Design the case of the clip-on battery that forms the front of a powered ankle. Datum: ankle axis, x to the heel, z up.

- Housing: flat front at x −17, from z 36.5 to 93, then sloping down to x −27.5, z 25. It is 69.7 mm wide there, and the case runs on flush.
- Recess in each flank: z 45.8 to 79.2, back to x −7.8, floor at y ±30.9, open outward. In it stands the ridge that the latches hook behind: x −13.2 to −11.1, z 53 to 73, out to y ±33.2.
- Seven pouch cells, each 50 wide, 46 high and 2.8 thick with tape, stacked along x, with a tenth more for swelling. A thin circuit board lies above them.
- Lid: 60 wide, 1.2 thick, front face at x −19.45.
- Two finger latches on 1.5 mm pins at x −15.6, y ±33. They span z 45.2 to 81 at the pad and 51 to 74.7 at the pin. A 4 mm spring presses each outward at x −23.5, z 63.

The pack weighs about 140 g and its seal pushes it off with 12 N. Expect knocks and drips. 200 a year.

Cells, latches and guides all meet in this shell, and 200 a year pays for no mould. Printed in PA12, it can have inner walls and side openings in one piece.

The outer wall is 1.4 mm. Two partitions 1.1 mm thick stand at y ±25.3, 0.3 mm clear of the cells, and keep the moving latches away from the pouches. Ledges carry the stack at z 37.2. The seven cells take 19.6 mm from the lid forward, which leaves about 2 mm at the front for swelling.

On each side an ear reaches back into the housing's recess, with 0.2 mm of play. Its pointed end leads the pack in, and it takes knocks that would otherwise load the latches. The latch opening, 0.5 mm larger than the latch all round, splits each ear in two, so the pin is held above and below the latch in 1.6 mm holes. Small collars on the partitions keep the springs in place. The lower edge is bevelled toward the sides.

CAD program (build123d, mm):

```python
"""Battery case."""

import math
from build123d import *

pylon_x = 5
half_length, half_width = 50, 36
end_corner, side_corner, corner_r = (47.5, 25), (41, 32), 14
seam_z = 93
seam_gap = 0.2
front_x = -17
tongue_x, tongue_z, tongue_y, tongue_flare = -8, (46, 79), 30.9, 1.5  # the ears' end and height, the recess's floor, and the radius of the ears' corners
case_side = [(-50, seam_z - seam_gap), (-50, 37), (-32, 24.6), (-28.1, 24.6), (front_x - seam_gap, 36.5, 4.2), (front_x - seam_gap, seam_z - seam_gap)]
case_room = [(-50, 91), (-50, 41), (-31.4, 27.2), (-28.9, 27.2), (-19.6, 37), (-10, 37), (-10, 91)]
case_edge = (31.5, 5)  # the bevel round its lower edge: from y, and how far it rises
partition_y, lid_x, lid_half, case_wall = (25.3, 26.4), (-19.45, -18.25), 30, 1.4
cell_z = 37.2
guard_z = 84
latch_z = (51, 74.7)  # between the case's ears
pad_front = [(-16.5, latch_z[1]), (-22, 81, 1), (-25.5, 81, 1), (-27.5, 78.5, 1), (-27.5, 48, 1), (-25.5, 45.2, 1), (-22, 45.2, 1), (-16.5, latch_z[0])]
latch_gap = 0.5
latch_pin = (-15.6, 33)
ear_point = (3.5, 2.2)
latch_spring, latch_spring_at = (4, 0.35, 3, 7.5), (-23.5, 63)  # outside, wire, coils, free length


def outline(corners):
    """A face from corners (x, y) or (x, y, radius)."""
    points = [Vector(*c[:2]) for c in corners]
    runs = []
    for k, (corner, point) in enumerate(zip(corners, points)):
        if len(corner) < 3:
            runs.append((point, None, point))
            continue
        back, ahead = (points[k - 1] - point).normalized(), (points[(k + 1) % len(points)] - point).normalized()
        half = math.acos(back.dot(ahead)) / 2
        reach = corner[2] / math.tan(half)
        runs.append((point + back * reach, point + (back + ahead).normalized() * (corner[2] / math.sin(half) - corner[2]), point + ahead * reach))
    edges = [Edge.make_three_point_arc(*run) for run in runs if run[1] is not None]
    edges += [Edge.make_line(a[2], b[0]) for a, b in zip(runs, runs[1:] + runs[:1]) if (a[2] - b[0]).length > 1e-6]
    face = Face(Wire(edges))
    return face if face.normal_at().Z > 0 else -face


def window(x0, y0, x1, y1, radius=0):
    return outline([(x, y, radius) if radius else (x, y) for x, y in ((x0, y0), (x1, y0), (x1, y1), (x0, y1))])


def side(y):
    """The plane for a side outline (x, z), y to the outside of the leg."""
    return Plane.XZ.offset(y)


def plan(inset=0, corners="faceted"):
    """The housing in plan: four crowned sides, with faceted or round corners."""
    end_r = ((half_length - end_corner[0]) ** 2 + end_corner[1] ** 2) / (2 * (half_length - end_corner[0]))
    side_r = ((half_width - side_corner[1]) ** 2 + side_corner[0] ** 2) / (2 * (half_width - side_corner[1]))
    with BuildSketch() as skin:
        Rectangle(2 * half_length + 2, 2 * half_width + 2)
        for way in (-1, 1):
            with Locations(Pos(way * (half_length - end_r), 0) * Rot(0, 0, 90)):
                Circle(end_r - inset, mode=Mode.INTERSECT)
            with Locations((0, way * (half_width - side_r))):
                Circle(side_r - inset, mode=Mode.INTERSECT)
        if corners == "round":
            fillet(skin.vertices(), corner_r - inset)
        else:
            facet = (Vector(side_corner) - Vector(end_corner)).normalized()
            reach = Vector(end_corner).dot(Vector(facet.Y, -facet.X)) - inset
            Polygon((reach / facet.Y, 0), (0, -reach / facet.X), (-reach / facet.Y, 0), (0, reach / facet.X), align=None, mode=Mode.INTERSECT)
    face = Pos(pylon_x, 0) * skin.face()
    return face if face.normal_at().Z > 0 else -face


def skin_prism(inset=0):
    return Solid.extrude(plan(inset, "round"), (0, 0, seam_z))


def side_prism(corners, y0=-50, y1=50):
    return Solid.extrude(side(y0) * outline(corners), (0, y0 - y1, 0))


def latch_outline(rear):
    return [*pad_front, (rear, latch_z[0]), (rear, latch_z[1])]


rear, (pin_x, pin_y) = front_x - seam_gap, latch_pin
skin, room = skin_prism(), side_prism(case_room) & skin_prism(case_wall)
lifted = [(x, z + case_edge[1] * (z < 40), *radius) for x, z, *radius in case_side]
bevelled = Solid.make_loft([(side(y) * outline(corners)).outer_wire() for y, corners in ((-half_width, lifted), (-case_edge[0], case_side), (case_edge[0], case_side), (half_width, lifted))], ruled=True)
clip, opening = bevelled & skin_prism(0.5), Face(outline(latch_outline(0)).outer_wire().offset_2d(latch_gap))
with BuildPart() as fittings:  # partitions, roots of the ears, spring seats and the ledge under the cells
    extrude(side(partition_y[0]) * window(-50, 20, lid_x[0], seam_z), partition_y[1] - partition_y[0])
    extrude(side(lid_half + 0.2) * window(latch_spring_at[0], 35, rear, seam_z), 10)
    with BuildSketch(side(partition_y[1])):
        with Locations(latch_spring_at):
            Circle(latch_spring[0] / 2 + 1.2)
            Circle(latch_spring[0] / 2 + 0.2, mode=Mode.SUBTRACT)
    extrude(amount=1.6)
    extrude(side(11) * window(-50, 20, lid_x[0] - 1, cell_z), 1.5)
    add(clip, mode=Mode.INTERSECT)
    mirror(about=Plane.XZ)
inside, (point, rise) = tongue_y + seam_gap, ear_point
with BuildPart() as ears:  # pointed both ways, they lead the battery into the housing's recesses and carry the latches
    extrude(Plane.XY * outline([(rear, -inside), (tongue_x - point, -inside), (tongue_x, -inside - rise), (tongue_x, -half_width), (rear, -half_width)]), seam_z)
    add(side_prism([(rear, tongue_z[0]), (tongue_x, tongue_z[0], tongue_flare), (tongue_x, tongue_z[1], tongue_flare), (rear, tongue_z[1])]), mode=Mode.INTERSECT)
    mirror(about=Plane.XZ)
with BuildPart() as case:
    add(bevelled)
    add(ears.part)
    add(skin, mode=Mode.INTERSECT)
    add(room - side_prism([(rear, 0), (0, 0), (0, seam_z), (rear, seam_z)]), mode=Mode.SUBTRACT)
    add(fittings.part)
    for y in (-half_width, lid_half):
        extrude(side(y) * opening, half_width - lid_half, dir=(0, -1, 0), mode=Mode.SUBTRACT)
    extrude(side(-lid_half - 0.2) * window(lid_x[0], guard_z, 0, seam_z), 2 * lid_half + 0.4, mode=Mode.SUBTRACT)  # for the lid
    with Locations((pin_x, -pin_y, tongue_z[1]), (pin_x, pin_y, tongue_z[1])):
        Hole(0.8, tongue_z[1] - tongue_z[0])

result = case.part
```
